The tail deck closes the top of a quadcopter's rear body. The battery is strapped onto it and plugs in at its end. Datum: craft centre, x across, y toward the tail, mm.

- Front neighbour: a deck in the same plane, its edge along y 41 to x ±28, a hollow corner of radius 12, then on to (±37.4, 51.5).
- Support: M3 spacers at (±22, 48) and (±12.5, 152.5). The battery lies over the front pair.
- Battery plug: body 21.5 x 10 through the deck at (0, 162), M2.5 screws at x ±16, live solder cups below.
- Straps: 20 mm webbing at y 69 and 128. Cover walls stand under the deck at x 21 to 23.
- Cover screws, 2 mm, at (±20, 99) and (±20, 144).
- Loads: 32 N from the battery at 3 g; 60 N by hand at the plug.
- 2,000 a year.

The deck carries light loads beside live battery contacts, so I want a stiff sheet that does not conduct. Phenolic laminate, 3 mm thick, does that at half the weight of aluminium, and a router cuts it without a tool of its own.

The plug sits 9.5 mm behind the rear spacers. A 60 N push bends the deck there by 570 N mm over about 52 mm³, which is 11 MPa.

The strap slots are 3 x 24 mm at x ±25.5. That puts them 1 mm outside the cover walls and leaves 6 mm of laminate beside them, narrowing to about 3.7 mm at the rear corners of the front pair. The front screws are countersunk so that the battery lies flat. So are the four cover screws: in plain holes, pan heads at (±20, 99) would stand 1.7 mm proud and press into the battery between the straps. All four of these holes have a 90° countersink, 4.5 mm across, in the top face, and the cover screws there have countersunk heads. At (±20, 99) an edge at x ±23, flush with the cover walls, would leave only 0.75 mm of laminate beside the countersink, so the edge there lies at x ±25 and leaves 2.75 mm. The plug's opening has 0.2 mm of play a side.

The front edge follows the neighbouring deck with a gap of at least 0.2 mm, and its corners have the same 12 mm radius. Other corners are rounded by 1 mm.

CAD program (CadQuery, mm):

```python
"""Tail deck."""

import cadquery as cq

PLATE = 3
CORNER = 1
M2_CLEAR = 2.2
M25_CLEAR = 2.7
M3_CLEAR = 3.2
M2_SINK = 4.5
M3_SINK = 6.72
ROOT_SPACER = (22, 48)
TAIL_SPACER = (12.5, 152.5)
SEAM, SEAM_GAP, SEAM_CORNER = (28, 41), 0.2, 12  # the wide corner follows the neighbouring deck's
TAIL_DECK = [(33, 51.5), (33, 78), (25, 90), (25, 103), (33, 114), (33, 140), (20, 153), (20, 170)]
STRAP_SLOT = (3, 24)
STRAP_TAIL = ((25.5, 69), (25.5, 128))
TAIL_SCREWS = ((20, 99), (20, 144))
XT90_AT = 162
XT90_SCREWS = 32
XT90_BODY = (21.5, 10, 12)


def both(*points):
    """Each point on the left and on the right."""
    return [(side * x, y) for x, y in points for side in (1, -1)]


def across_y(half):
    return half + [(-x, y) for x, y in reversed(half)]


def deck_outline(points):
    """A deck's polygon: the corners of its seams have a wide radius."""
    return (
        cq.Sketch()
        .polygon(points + points[:1])
        .vertices("not <Y")
        .fillet(CORNER)
        .reset()
        .vertices("<Y")
        .fillet(SEAM_CORNER)
        .reset()
    )


def rounded_slots(length, width, points):
    return (
        cq.Workplane("XY")
        .pushPoints(points)
        .rect(length, width)
        .extrude(PLATE)
        .edges("|Z")
        .fillet(CORNER)
    )


deck = deck_outline(across_y([(SEAM[0] - SEAM_GAP, SEAM[1] + SEAM_GAP), (36.8, 51.5)] + TAIL_DECK))

result = (
    cq.Workplane("XY")
    .placeSketch(deck)
    .extrude(PLATE)
    .cut(rounded_slots(*STRAP_SLOT, both(*STRAP_TAIL)))
    .cut(rounded_slots(XT90_BODY[0] + 0.4, XT90_BODY[1] + 0.4, [(0, XT90_AT)]))
    .faces(">Z")
    .workplane(origin=(0, 0, PLATE))
    .pushPoints(both(ROOT_SPACER))
    .cskHole(M3_CLEAR, M3_SINK, 90)
    .pushPoints(both(TAIL_SPACER))
    .hole(M3_CLEAR)
    .pushPoints(both((XT90_SCREWS / 2, XT90_AT)))
    .hole(M25_CLEAR)
    .pushPoints(both(*TAIL_SCREWS))
    .cskHole(M2_CLEAR, M2_SINK, 90)  # the battery lies on these screws
)
```
